A beginner's toy quadcopter of 113 g needs a bumper round the outer quarter of each propeller, 800,000 a year, to keep the blades off a flat wall met at 1 m/s, a blow of 56 mJ. It mounts on three level pads of 4 mm on an 11 mm radius about the rotor's axis: a hole for a 1.4 x 6 mm thread-forming screw at 0°, pointing outward, and two holes at ±65°, 5.2 mm deep, which taper from 2.35 mm at the mouth to 2.24 mm at the floor. The propeller is 133 mm across, and its blades sweep no lower than 11 mm above the pads near the hub and 14.5 mm at the tips. The owner replaces a broken one with a screwdriver.

PP is light and bends without cracking, and moulding gives the curved shape in one shot.

- **Rim.** It runs at a 78.5 mm radius over 90°, about 10 mm clear of the blade tips. It is 4.1 mm wide in the middle and 2.3 mm at its ends.
- **Spokes.** Three spokes lie nearly level under the blades, then curve up about 11 mm to the rim. An inward push on the raised rim bends them upward, so they are deep where the moment is largest: 8.6 mm at the boss, 3.4 mm near the rim, and only 2.3 mm wide. In their last 2 mm they thin to 2.1 mm, because a deeper end would hang below the rim and lock in the mould.
- **Inner arc.** A 1.9 mm bar at a 43 mm radius ties the spokes together.
- **Mounting.** Two pegs, 2.3 mm at the tip and tapered like their holes, push in with 0.045 mm of interference and resist twist, so one screw is enough.

The blow sets the spokes' depth. With 5.4 mm at the boss and 2.1 mm at the rim, I estimate that about 18 mJ on one guard would bring a spoke to the blades, a third of the blow. These spokes are 1.6 times as deep. Stiffness grows with the cube of depth, so the same lift takes about 18 x 1.6³ = 74 mJ, against a blow of 58 mJ with the 3 g that the extra depth adds to four guards. At the boss the depth is added upward, and the bosses are 8.8 mm high, still 2.2 mm under the blades; below the blade tips it is added downward, which keeps a gap of about 7.5 mm there.

The part in CadQuery (millimetres):

```python
"""Guard. The origin is on the rotor's axis, 6.2 mm below the pads; x points outward and z up."""

import math
import cadquery as cq

DRAFT = 0.6
CLEAR_D = 1.6
WELL_D = 3.0
GUARD_PCR = 11
GUARD_PEG_ANGLE = 65
GUARD_PAD_Z = 6.2
GUARD_BOSS_D = 4.4
GUARD_BOSS_H = 8.8
GUARD_FLOOR = 1.6
GUARD_PEG_D = 2.3
GUARD_PEG_L = 5.2
SPOKE_D, SPOKE_Z, SPOKE_SPLAY, ARC_R, ARC_D = 2.3, 9, 30.6, 43.1, 1.9
SPOKE_DEEP = (8.6, 3.4)  # at the boss and near the rim: deep enough to keep a bumped guard out of the blades
SPOKE_LIFT = (1.6, -1)  # of the spoke's middle there: up off the pads, and down from the blades' tips
SPOKE_FLARE = ((2.2, 2, SPOKE_DEEP[1], SPOKE_LIFT[1]), (1.4, 2.3, 2.9, -0.65), (0.6, 3.2, 2.5, -0.3), (-0.1, 5.2, 2.1, 0))  # distance from the rim's inner edge, width, depth, lift
GUARD_R, GUARD_BEND_R, GUARD_RISE = 78.5, 54, 10.5
GUARD_RIM = ((0, GUARD_R, 4.1, 2.8), (9, GUARD_R, 4, 2.8), (18, GUARD_R, 3.7, 2.8), (27, GUARD_R, 3.2, 2.8), (34.5, GUARD_R - 0.1, 2.7, 2.8),
             (40, GUARD_R - 0.1, 2.4, 2.5), (45, GUARD_R + 1, 2.3, 2.3))  # angle, radius, width, height


def polar(radius, angle):
    return radius * math.cos(math.radians(angle)), radius * math.sin(math.radians(angle))


def peg(centre, d, start, end, draft=DRAFT):
    """A boss or core pin along z: d across at start, growing toward end by its draft."""
    length = abs(end - start)
    return cq.Solid.makeCone(d / 2, d / 2 + length * math.tan(math.radians(draft)), length, cq.Vector(*centre, start), cq.Vector(0, 0, end - start))


GUARD_PEGS = [polar(GUARD_PCR, s * GUARD_PEG_ANGLE) for s in (1, -1)]


def guard_height(radius):
    """The guard lies level near the pads and curves up to the blades' plane."""
    return SPOKE_Z + GUARD_RISE * (max(radius - GUARD_BEND_R, 0) / (GUARD_R - GUARD_BEND_R)) ** 2


def oval(centre, across, up):
    """A closed section with the two half axes given; it starts at its underside."""
    points = [centre - up * math.cos(k * math.pi / 6) + across * math.sin(k * math.pi / 6) for k in range(12)]
    return cq.Wire.assembleEdges([cq.Edge.makeSpline(points, periodic=True, parameters=list(range(13)))])


def spoke(root, angle, rim_w):
    """An oval spoke from its boss out to the rim, and the flare with which it meets the rim."""
    way, across = cq.Vector(*polar(1, angle)), cq.Vector(*polar(1, angle + 90))
    along = cq.Vector(*root).dot(way)
    length = math.sqrt(GUARD_R ** 2 - GUARD_PCR ** 2 + along ** 2) - along

    def at(s):
        plan = cq.Vector(*root) + way * s
        return plan + cq.Vector(0, 0, guard_height(plan.Length))

    def section(s, wide, high, lift):
        up = (at(s + 0.1) - at(s - 0.1)).normalized().cross(across)
        return oval(at(s) + up * lift, across * (wide / 2), up * (high / 2))

    edge = length - rim_w / 2
    stem = [section((edge - SPOKE_FLARE[0][0]) * k / 12, SPOKE_D + (SPOKE_FLARE[0][1] - SPOKE_D) * k / 12, SPOKE_DEEP[0] + (SPOKE_DEEP[1] - SPOKE_DEEP[0]) * (k / 12) ** 2,
                    SPOKE_LIFT[0] + (SPOKE_LIFT[1] - SPOKE_LIFT[0]) * (1 - math.cos(k * math.pi / 12)) / 2) for k in range(13)]
    flare = [stem[-1], *(section(edge - back, *rest) for back, *rest in SPOKE_FLARE[1:])]
    return cq.Workplane(obj=cq.Solid.makeLoft(stem)).union(cq.Solid.makeLoft(flare))


def rim_section(angle, radius, wide, high):
    out = cq.Vector(*polar(1, angle))
    slope = guard_height(radius + 0.5) - guard_height(radius - 0.5)
    return oval(out * radius + cq.Vector(0, 0, guard_height(radius)), (out + cq.Vector(0, 0, slope)) * (wide / 2), cq.Vector(0, 0, high / 2))


rows = [(-a, *rest) for a, *rest in GUARD_RIM[:0:-1]] + list(GUARD_RIM)
end, radius, wide, high = GUARD_RIM[-1]
x, y = GUARD_PEGS[0]
along = x * math.cos(math.radians(SPOKE_SPLAY)) + y * math.sin(math.radians(SPOKE_SPLAY))
dx, dy = polar(math.sqrt(ARC_R ** 2 - GUARD_PCR ** 2 + along ** 2) - along, SPOKE_SPLAY)
span = math.degrees(math.atan2(y + dy, x + dx))
top = GUARD_PAD_Z + GUARD_BOSS_H

guard = cq.Workplane(obj=cq.Solid.makeLoft([rim_section(*row) for row in rows]))
for s in (1, -1):  # round tips
    guard = guard.union(cq.Solid.makeLoft([rim_section(s * (end + more), radius + 0.25 * more, wide * full, high * full)
                                           for more, full in ((0, 1), (0.35, 0.91), (0.62, 0.68), (0.8, 0.3))]))
guard = guard.union(spoke((GUARD_PCR, 0), 0, GUARD_RIM[0][2]))
for root, s in zip(GUARD_PEGS, (1, -1)):
    guard = guard.union(spoke(root, s * SPOKE_SPLAY, GUARD_RIM[4][2]))
arc = (
    cq.Workplane("XZ")
    .moveTo(ARC_R, SPOKE_Z)
    .circle(ARC_D / 2)
    .revolve(2 * span, (0, 0, 0), (0, 1, 0))
    .rotate((0, 0, 0), (0, 0, 1), -span)
)
guard = guard.union(arc)

for centre in ((GUARD_PCR, 0), *GUARD_PEGS):
    for face_z in (GUARD_PAD_Z, top):
        guard = guard.union(peg(centre, GUARD_BOSS_D, face_z, (GUARD_PAD_Z + top) / 2))
    guard = guard.cut(peg(centre, WELL_D - 0.2, GUARD_PAD_Z + GUARD_FLOOR, top))
guard = guard.cut(cq.Workplane("XY", origin=(GUARD_PCR, 0, GUARD_PAD_Z)).circle(CLEAR_D / 2).extrude(GUARD_BOSS_H))

tip = GUARD_PAD_Z - GUARD_PEG_L + 0.4
for centre in GUARD_PEGS:  # pegs, a push fit in the pads' holes
    guard = guard.union(peg(centre, GUARD_PEG_D, tip + 0.3, GUARD_PAD_Z))
    guard = guard.union(peg(centre, GUARD_PEG_D - 0.6, tip, tip + 0.3, 45))

result = guard
```
